This piece joins a rope hoist to the hollow steel stub behind a crane's head. The hoist is finished on the bench, then pushed in from behind and fixed from the sides.

Datum: the hoist's front face and the stub's centre line.
- Hoist face: four M8 threads, 20 deep, at 22 mm either side and 14 mm up and down.
- Stub: a milled pocket 89 wide and 109 high with 7 mm corners; its mouth is 3 mm from the datum, its end at 50. The side walls are 5.5 mm thick there and have 13.5 mm holes for M12 screws, 26 from the datum, 36 above and below centre.

At proof load the rope pulls the hoist forward with 1.02 kN, 142 mm above centre. The hoist weighs about 35 kg. Yearly need: 200.

The rope's pull makes 1.02 kN x 142 mm = 145 N m on the hoist's face. Even on the short 28 mm between screw rows, two M8 screws hold that with 2.6 kN each. A solid block is the simplest way to turn from screws along the arm to screws across it. In aluminium it weighs about 1.2 kg.

I mill it from plate to 88.8 x 108.6 mm with 7 mm corners, so it slides into the pocket with 0.2 and 0.4 mm of play. It is 48 long, which leaves 2 mm at the pocket's end, and its leading edge is chamfered. The M8 heads sink into counterbores 9 mm deep.

Each side has two M12 threads, 22 deep. An M12x25 screw gets some 19 mm of engagement, 1.6 diameters, which suits aluminium.

The part in build123d (millimetres):

```python
"""Mount block. It stands on the hoist's face at z = 0: z runs into the stub, and y is up on the crane."""

from build123d import *

PITCH = {3: 0.5, 4: 0.7, 5: 0.8, 6: 1, 8: 1.25, 10: 1.5, 12: 1.75, 16: 2, 20: 2.5}
CLEAR = {3: 3.4, 4: 4.5, 5: 5.5, 6: 6.6, 8: 9, 10: 11, 12: 13.5, 16: 17.5, 20: 22}
DOWN = (Align.CENTER, Align.CENTER, Align.MAX)


def four(x, y, middle=(0, 0)):
    return [(middle[0] + i * x, middle[1] + j * y) for i, j in ((1, 1), (-1, 1), (-1, -1), (1, -1))]


STUB_SCREW_X, STUB_SCREW_Z = 177, 36
STUB_SEAT = (89, 109)
STUB_SEAT_R = 7
HOIST_X = -373
CASE_X = 170
MOUNT_L, MOUNT_SCREWS, MOUNT_TAP_Z, MOUNT_TAP_DEPTH, M8_SINK = 48, four(22, 14), -HOIST_X - CASE_X - STUB_SCREW_X, 22, (15, 9)


def face_at(origin, out):
    return Plane(origin=origin, z_dir=out)


def level(z):
    return Plane.XY.offset(z)


def holes(face, points, d, depth):
    """Round holes that go into a face."""
    plane, way = face if isinstance(face, tuple) else (face, DOWN)
    with Locations(plane), Locations(*points):
        Cylinder(d / 2, depth, align=way, mode=Mode.SUBTRACT)


def tapped(face, points, d, depth):
    """Blind threads, drilled three pitches deeper."""
    holes(face, points, d, depth)
    holes(face, points, round(d - PITCH[d] + 0.04, 1), depth + 3 * PITCH[d])


CENTRE = [(0, 0)]
MOUNT_W, MOUNT_H = STUB_SEAT[0] - 0.2, STUB_SEAT[1] - 0.4

with BuildPart() as part:
    with BuildSketch():
        RectangleRounded(MOUNT_W, MOUNT_H, STUB_SEAT_R)
    extrude(amount=MOUNT_L)
    chamfer(part.edges().group_by(Axis.Z)[-1], 1)
    with Locations(level(MOUNT_L)), Locations(*MOUNT_SCREWS):
        CounterBoreHole(CLEAR[8] / 2, M8_SINK[0] / 2, M8_SINK[1])
    for side in (-1, 1):
        for y in (-STUB_SCREW_Z, STUB_SCREW_Z):
            tapped(face_at((side * MOUNT_W / 2, y, MOUNT_TAP_Z), (side, 0, 0)), CENTRE, 12, MOUNT_TAP_DEPTH)

result = part.part
```
